A mower's track wheel turns on two 6204 bearings (20 × 47 × 14 mm). This piece keeps the nearer one 65 mm from the chassis plate and passes the axle bolt's clamping force from the bearing's inner ring to the plate.

From the bearing's face outward, the hub's 47 mm bore goes on for 6 mm. A circlip 1.75 mm thick lies there against the outer ring. The inner ring measures 28.6 mm across. The axle is 19.98 mm, with a 0.8 mm chamfer on its end, and comes in from the plate's side. It passes the plate through a 20.4 mm hole or, at half the wheels, a slot of that width.

The clamping force is about 27 kN. The piece must stay roughly centred in the hub before the axle is pushed through, because nobody can reach it then. Shims on the wheel's far side, 1 mm nominal, are picked to fill the play along the axle, and go in before it. It sees water and mud. Eight per machine, 3,200 a year.

The sleeve may touch only the bearing's inner ring, so its body is 28 mm across against the ring's 28.6. The bore is 20.25 mm and the length 65 mm. I turn it from S235 bar and zinc plate it.

A collar 46.4 mm across centres it in the 47 mm hub until the axle arrives. At that end the sleeve can then sag only 0.3 mm. The collar is too narrow to stop it tipping; the inner ring and the plate do that, once the shims are in. If these leave 0.1 mm of play, the plate end drops some 0.2 mm more, and the axle's 0.8 mm chamfer still picks up the 0.5 mm. Without the 1 mm shim it would drop over 2 mm and the axle would miss it, so the shims must go in first. The collar is 3 mm wide and starts 2.5 mm from the bearing, so it clears the circlip by 0.75 mm and still lies inside the hub.

With its edges broken, the end face has 248 mm², and 27 kN press on it with 109 MPa. Over a slot only some 90 mm² touch, at about 300 MPa. That may mark the plate where a wheel is adjusted. I accept it as local contact pressure.

The model, in CadQuery:

```python
"""Inner sleeve."""

import cadquery as cq

SIDE_Y = 432  # outer face of a side plate
TRACK_Y = 515
BEARING_D = 47
BEARING_W = 14
SPACER_L = 8
SLEEVE_D = 28
SLEEVE_BORE = 20.25
STACK = 2 * BEARING_W + SPACER_L
COLLAR_AT, COLLAR_W, COLLAR_PLAY = 2.5, 3, 0.6  # the collar centres the sleeve's bearing end, z = 0, in the hub until the axle is in
INNER_SLEEVE_L = TRACK_Y - STACK / 2 - SIDE_Y


def tube(outer, bore, length, edge=0.3):
    """A sleeve on z = 0, its four edges broken."""
    part = cq.Workplane("XY").circle(outer / 2).circle(bore / 2).extrude(length)
    if edge:
        part = part.edges("%CIRCLE").chamfer(edge)
    return part


length = INNER_SLEEVE_L
seat = BEARING_D

sleeve = tube(SLEEVE_D, SLEEVE_BORE, length).union(
    tube(seat - COLLAR_PLAY, SLEEVE_BORE, COLLAR_W, 0).translate((0, 0, COLLAR_AT))
)

result = sleeve
```
